- Holds a seam sensor in front of a laser welding head on a robot.
- The sensor weighs up to 0.5 kg and hangs on one M6 screw. Users set it anywhere from 175 to 195 mm ahead of the laser beam, and must be able to take it off without removing the screw.
- A rail on the head's side offers a flat face, 36 mm high and ending 116 mm ahead of the beam. On its centre line are two M6 threads, 58 and 92 mm ahead of the beam, in 10 mm of metal.
- Robot moves may shake the sensor at 5 g in any direction.
- Hot spatter and fume.
- One per robot, 400 robots a year.

A flat bar on the rail, with an open slot at its free end, does all of this. I cut it by laser from 8 mm aluminium, drill the two holes, tumble the edges and powder-coat it.

It is 168 mm long and runs from 36 to 204 mm ahead of the beam. The slot is 8 mm wide and 36 mm deep, so an M6 screw slides over the whole range asked for. Being open at the end, it also lets the sensor come off with its screw only loosened.

The height is 22 mm, which leaves 7 mm on each side of the slot. At 5 g the sensor pulls with 25 N, up to 103 mm beyond the front screw. Sideways, the weak way, the 15.4 × 8 mm of metal beside that hole sees 25 × 103 / 164 = 16 MPa, so the thickness serves stiffness.

The two 6.6 mm holes are 34 mm apart and keep the bar from turning.

The part in CadQuery (millimetres):

```python
"""Sensor bar. X runs forward, with the laser beam at x = 284; the side at z = 0 lies on the rail."""

import cadquery as cq

CLEARANCE = {6: 6.6}
bar_screws = (342, 376)
rear, front, high, thick, slot = 320, 488, 22, 8, 36

opening = (
    cq.Workplane("XY")
    .moveTo(front, 0)
    .rect(2 * slot, 8)
    .extrude(thick)
    .edges("|Z")
    .fillet(3)
)

result = (
    cq.Workplane("XY")
    .moveTo((front + rear) / 2, 0)
    .rect(front - rear, high)
    .extrude(thick)
    .edges("|Z")
    .fillet(1)
    .cut(opening)
    .faces(">Z")
    .workplane(origin=(0, 0, thick))
    .pushPoints([(u, 0) for u in bar_screws])
    .hole(CLEARANCE[6])
)
```
